We need a cover for the shoulder drive of a ceiling robot. It stands on the base plate, between two beams 170 mm apart and 80 mm deep. Heights are from the plate's top, lengths from the shoulder axis.

Inside stands a motor, 80 mm square, centred 97.3 mm behind the axis, 143.5 mm high and adjustable by 2.5 mm each way. Four M4 screws come up through the plate at 209 × 139 mm, centred 42 mm behind the axis.

On top goes a 10B connector housing: window 65 × 35 mm, M4 screws at 83 × 32 mm, centred 3 mm behind the axis and 26 mm to the side. Two M12 × 1 air unions sit beside it. A heavy cabinet cable pulls on the connector. A battery on a 104 × 72 mm plate, held by four M3 screws at 92 × 60 mm, must be reachable from the side, above the beam. 150 a year.

A deep, closed box that bears a heavy connector, at 150 a year, suits sand casting in A356 over a core. The sides lean 3°, so pattern and core draw.

The foot is 222 × 152 mm with a 5 mm rim all round. That makes 162 mm across, 4 mm clear of each beam. At 166 mm high with a 6 mm roof, it clears the motor by 16.5 mm. Walls are 5 mm.

The inside corners have a 16 mm radius at the foot. They leave the metal that the four M4 threads need; in a sharp corner these would break into the room. The roof takes the connector's M4 and the unions' M12 × 1 threads directly.

The battery's opening, 80 × 50 mm, is centred 121 mm up, so its plate starts at 85 mm, above the beam. Seat, rim and roof are cast with 2 mm of stock and milled, as are the openings for battery and connector. The rest stays as cast under paint.

The model, in CadQuery:

```python
"""Hood."""

import math
import cadquery as cq

PITCH = {3: 0.5, 4: 0.7, 5: 0.8, 6: 1.0}
THREAD_DEPTH = {3: 9, 4: 12, 5: 14, 6: 15}


def corners(length, width):
    """The corners of a centred rectangle."""
    return [(i * length / 2, j * width / 2) for i, j in ((1, 1), (-1, 1), (-1, -1), (1, -1))]


def shifted(points, x, y=0):
    return [(u + x, v + y) for u, v in points]


BASE_X = 42
HOOD_LENGTH, HOOD_WIDTH, HOOD_H, HOOD_TAPER, HOOD_CORNER = 222, 152, 166, 3, 5
HOOD_WALL, HOOD_ROOF, HOOD_INSIDE_CORNER, CAST_STOCK = 5, 6, 16, 2
HOOD_RIM, HOOD_RIM_H, HOOD_COVE = 5, 4, 2
HOOD_BOLTS = shifted(corners(HOOD_LENGTH - 13, HOOD_WIDTH - 13), BASE_X)
CONNECTOR_AT = (3, 26)
CONNECTOR_WINDOW = (65, 35, 4)
CONNECTOR_BOLTS = corners(83, 32)
HOOD_UNIONS = [(-31, -10), (-10, -10)]
PORT_THREAD = 12
SERVICE_X, SERVICE_Z, SERVICE_WINDOW, SERVICE_CUT = 10, 121, (80, 50, 8), 16  # in the hood's far side, above a ceiling beam 80 deep
SERVICE_BOLTS = corners(92, 60)


def tapped(points, size):
    """Blind threads, drilled three pitches deeper."""
    core, drilled = size - PITCH[size], THREAD_DEPTH[size] + 3 * PITCH[size]
    tip = core / 2 / math.tan(math.radians(118 / 2))
    drill = (
        cq.Workplane("XZ")
        .polyline([
            (0, 0),
            (size / 2, 0),
            (size / 2, THREAD_DEPTH[size]),
            (core / 2, THREAD_DEPTH[size]),
            (core / 2, drilled),
            (0, drilled + tip),
        ])
        .close()
        .revolve(360, (0, 0), (0, 1))
        .val()
    )
    return cq.Workplane("XY").pushPoints(points).eachpoint(lambda place: drill.moved(place))


def rounded(length, width, radius):
    return cq.Sketch().rect(length, width).vertices().fillet(radius)


def tapered(length, width, radius, taper, z, x=0):
    """The section at height z of a box whose sides lean in."""
    lean = 2 * z * math.tan(math.radians(taper))
    return rounded(length - lean, width - lean, radius).moved(cq.Location((x, 0, z)))


def hood_rim(stock=0, z=0):
    outline = rounded(HOOD_LENGTH + 2 * (HOOD_RIM + stock), HOOD_WIDTH + 2 * (HOOD_RIM + stock), HOOD_CORNER + stock)
    return outline.moved(cq.Location((BASE_X, 0, z)))


def hood_room():
    sections = [
        tapered(HOOD_LENGTH - 2 * HOOD_WALL, HOOD_WIDTH - 2 * HOOD_WALL, HOOD_INSIDE_CORNER, HOOD_TAPER, z, BASE_X)
        for z in (-CAST_STOCK, HOOD_H - HOOD_ROOF)
    ]
    return cq.Workplane("XY").placeSketch(*sections).loft().faces(">Z").edges().fillet(HOOD_WALL)


def hood_skin():
    """The hood's outside as cast, with stock on its roof, its seat and round its rim."""
    sections = [
        tapered(HOOD_LENGTH, HOOD_WIDTH, HOOD_CORNER, HOOD_TAPER, z, BASE_X)
        for z in (0, HOOD_H + CAST_STOCK)
    ]
    rim = (
        cq.Workplane("XY")
        .placeSketch(hood_rim(CAST_STOCK, -CAST_STOCK), hood_rim(CAST_STOCK - 0.3, HOOD_RIM_H))
        .loft()
    )
    # the foot of the walls, where they meet the top of the rim
    x, y = (HOOD_LENGTH + HOOD_RIM) / 2, (HOOD_WIDTH + HOOD_RIM) / 2
    foot = cq.selectors.BoxSelector(
        (BASE_X - x, -y, HOOD_RIM_H - 1), (BASE_X + x, y, HOOD_RIM_H + 1), boundingbox=True
    )
    return (
        cq.Workplane("XY")
        .placeSketch(*sections)
        .loft()
        .faces(">Z")
        .edges()
        .fillet(2 * CAST_STOCK)
        .union(rim)
        .edges(foot)
        .fillet(HOOD_COVE)
    )


casting = hood_skin().cut(hood_room())
hood = casting.intersect(cq.Workplane("XY").placeSketch(hood_rim()).extrude(HOOD_H))
hood = hood.cut(tapped(HOOD_BOLTS, 4))

# roof
roof = cq.Workplane("XY", origin=(0, 0, HOOD_H))
connector_window = (
    cq.Workplane("XY", origin=(*CONNECTOR_AT, HOOD_H))
    .placeSketch(rounded(*CONNECTOR_WINDOW))
    .extrude(-HOOD_ROOF - 1)
)
connector_screws = roof.pushPoints(shifted(CONNECTOR_BOLTS, *CONNECTOR_AT)).circle(4 / 2).extrude(-HOOD_ROOF - 1, combine=False)
hood = hood.cut(connector_window).cut(connector_screws)
unions = (
    cq.Workplane("XY", origin=(0, 0, HOOD_H))
    .pushPoints(HOOD_UNIONS)
    .circle(PORT_THREAD / 2)
    .extrude(-HOOD_ROOF - 1)
)
hood = hood.cut(unions)

# service window
lean = math.radians(HOOD_TAPER)
service_place = cq.Plane(
    origin=(SERVICE_X, HOOD_WIDTH / 2 - SERVICE_Z * math.tan(lean), SERVICE_Z),
    xDir=(1, 0, 0),
    normal=(0, math.cos(lean), math.sin(lean)),
)
service_window = (
    cq.Workplane("XZ", origin=(SERVICE_X, HOOD_WIDTH / 2, SERVICE_Z))
    .placeSketch(rounded(*SERVICE_WINDOW))
    .extrude(SERVICE_CUT)
)
service_screws = cq.Workplane(service_place).pushPoints(SERVICE_BOLTS).circle(3 / 2).extrude(-HOOD_WALL - 2)
hood = hood.cut(service_window).cut(service_screws)

result = hood
```
